This panel closes the lower left side of a small show robot, round its wheel. Datum: floor below the axle; x outward from the body's centre, y to the rear, z up. Ten are needed a year.

- Outside face at x = 200; end shells meet it at y = ±122.
- Height from z = 17 to a deck at z = 138. M4 screws come down through the deck at (188, ±105).
- Base plate with its top at z = 24; M4 screws come up at (188, ±79).
- Wheel: 120 mm tyre, axle at z = 60, which moves 5 mm up and down. The wheel comes off sideways.
- A signal staff, 3 mm thick and 8 mm wide, stands inside at y = 118.5. It pivots at x = 186, z = 50, and swings outward by 80°.
- The panel must come off by itself.

The panel is printed in PETG, upside down on its 20 mm top flange, and then painted. The wall is 3 mm thick, and all four M4 threads are inserts: two in bosses under the flange, two in columns that stand on the base plate.

The wheel arch has a 68 mm radius and is open below. With the tyre fully up, 68 - 60 - 5 = 3 mm remains. The columns at y = ±79 stand 5.5 mm clear of the arch.

The staff needs a way out through wall and flange. The panel is cut back to y = 115 at its rear end, from z = 37 up, so the neighbour's edge forms the slot's other side. With the staff at 80°, about 11 mm remains under it. The end of this cut is the one place that needs support in the print.

Apart from this cut, each end stops 0.6 mm short of the seam, so the panel lifts off sideways.

The part in FreeCAD (millimetres):

```python
"""Left shell."""

import FreeCAD as App
import Part
from FreeCAD import Vector

HALF = 200  # half the side of the body
SKIRT_Z = 17  # ground clearance of the shells
SHELL_TOP = 138
LID_TOP = 214
SEAM = 122  # from the middle of a face to its seams
SEAM_GAP = 0.6
SHELL_EDGE = 1.5
ARCH_R = 68
FLAG_SLOT, FLAG_SLOT_Z = 7, 37
WALL = 3
FLANGE_W = 20
SHELL_FLANGE_T = 5
FIXING = 188  # line of the shell screws
TOP_FIXINGS, FOOT_FIXINGS = (105, 136), (79, 136)  # along a face
BOSS_D, BOSS_H = 11, 10
INSERT_D = 5
INSERT_HOLE = 8
BASE_Z = 20
BASE_T = 4
BASE_TOP = BASE_Z + BASE_T
WHEEL_D = 120
AXLE_Z = WHEEL_D / 2


def span(xs, ys, zs):
    """A box between two values on each axis."""
    (x0, x1), (y0, y1), (z0, z1) = xs, ys, zs
    return Part.makeBox(x1 - x0, y1 - y0, z1 - z0, Vector(x0, y0, z0))


TOP_SCREWS = [(FIXING, -TOP_FIXINGS[0]), (FIXING, TOP_FIXINGS[0])]
LEFT_FEET = [(FIXING, -FOOT_FIXINGS[0]), (FIXING, FOOT_FIXINGS[0])]


def foot_columns(shell, points):
    """Columns on a shell's inner wall, each with a hole for an insert in its foot."""
    columns = [
        span((x - BOSS_D / 2, HALF - WALL), (y - BOSS_D / 2, y + BOSS_D / 2), (BASE_TOP, SHELL_TOP))
        for x, y in points
    ]
    holes = [Part.makeCylinder(INSERT_D / 2, INSERT_HOLE, Vector(x, y, BASE_TOP)) for x, y in points]
    return shell.multiFuse(columns).cut(holes)


# wall and top flange, between the seams
y0 = SEAM_GAP - SEAM
section = [
    (HALF - WALL, SKIRT_Z),
    (HALF - SHELL_EDGE, SKIRT_Z),
    (HALF, SKIRT_Z + SHELL_EDGE),
    (HALF, SHELL_TOP - SHELL_EDGE),
    (HALF - SHELL_EDGE, SHELL_TOP),
    (HALF - FLANGE_W, SHELL_TOP),
    (HALF - FLANGE_W, SHELL_TOP - SHELL_FLANGE_T),
    (HALF - WALL, SHELL_TOP - SHELL_FLANGE_T),
]
points = [Vector(x, y0, z) for x, z in section]
side = Part.Face(Part.makePolygon(points + points[:1])).extrude(Vector(0, -2 * y0, 0))

# screw bosses
side = side.multiFuse(
    [Part.makeCylinder(BOSS_D / 2, BOSS_H, Vector(x, y, SHELL_TOP - BOSS_H)) for x, y in TOP_SCREWS]
)
side = side.cut(
    [Part.makeCylinder(INSERT_D / 2, INSERT_HOLE, Vector(x, y, SHELL_TOP - INSERT_HOLE)) for x, y in TOP_SCREWS]
)

# wheel arch
left, right = Vector(0, -ARCH_R, AXLE_Z), Vector(0, ARCH_R, AXLE_Z)
arc = Part.Arc(left, Vector(0, 0, AXLE_Z + ARCH_R), right).toShape()
legs = Part.makePolygon([right, Vector(0, ARCH_R, 0), Vector(0, -ARCH_R, 0), left])
arch = Part.Face(Part.Wire([arc] + legs.Edges)).extrude(Vector(HALF, 0, 0))
side = side.cut(arch)

# flag slot
side = side.cut(span((SEAM, HALF), (SEAM - FLAG_SLOT, SEAM), (FLAG_SLOT_Z, LID_TOP)))

side = foot_columns(side, LEFT_FEET)

result = side.removeSplitter()
Part.show(result)
```
